The upper ends of two steel gear pins in a winch servo need support in the plastic top case. The same part serves both, so 20,000 are needed a year. Z 0 is the face toward the gears.

- Pin: 1.97 mm across, hardened. Its end, with a 0.15 mm chamfer, reaches Z 1.85. The pin must slide in as the case is closed over it.
- Case hole: 3.5 mm, in glass-filled nylon, from Z 0.2 to its closed end at Z 2.0.
- Worst side load 105 N, at stall.
- A gear turns just below and may rub on the face at Z 0 with light thrust. It must not reach the plastic.
- Greased.

A pin straight in the plastic would press on it with 105 / (1.97 × 1.5) = 36 MPa, and repeated stalls would widen the hole and spoil the gear centres. This bush spreads the load over a 3.5 mm seat, at about 20 MPa, and gives the pin a metal bore.

It is turned from brass C360, which cuts quickly at 20,000 a year and is a good rubbing partner for a steel gear. The outside is 3.53 mm, a 0.03 mm press in the case. The bore is 2.0 mm, which leaves 0.03 mm for the pin to slide.

The bush is 2.0 mm long in a hole 1.8 mm deep, so it stands 0.2 mm proud and the gear meets brass first. One end is chamfered outside for pressing in. The other has a 0.15 mm lead-in at the bore, where the pin enters as the case comes down.

The part in CadQuery (millimetres):

```python
"""Pin bush."""

import cadquery as cq

GEAR_BORE = 2.0
BUSH_SEAT = 3.5
BUSH_PRESS = 0.03
BUSH_LONG = 2.0


def turned(profile):
    """Revolves a half section, given as (diameter, z), about Z."""
    return (
        cq.Workplane("XZ")
        .polyline([(d / 2, z) for d, z in profile])
        .close()
        .revolve(360, (0, 0), (0, 1))
    )


d = BUSH_SEAT + BUSH_PRESS
bush = turned([(GEAR_BORE + 0.3, 0), (d, 0), (d, BUSH_LONG - 0.15), (d - 0.3, BUSH_LONG), (GEAR_BORE, BUSH_LONG), (GEAR_BORE, 0.15)])

result = bush
```
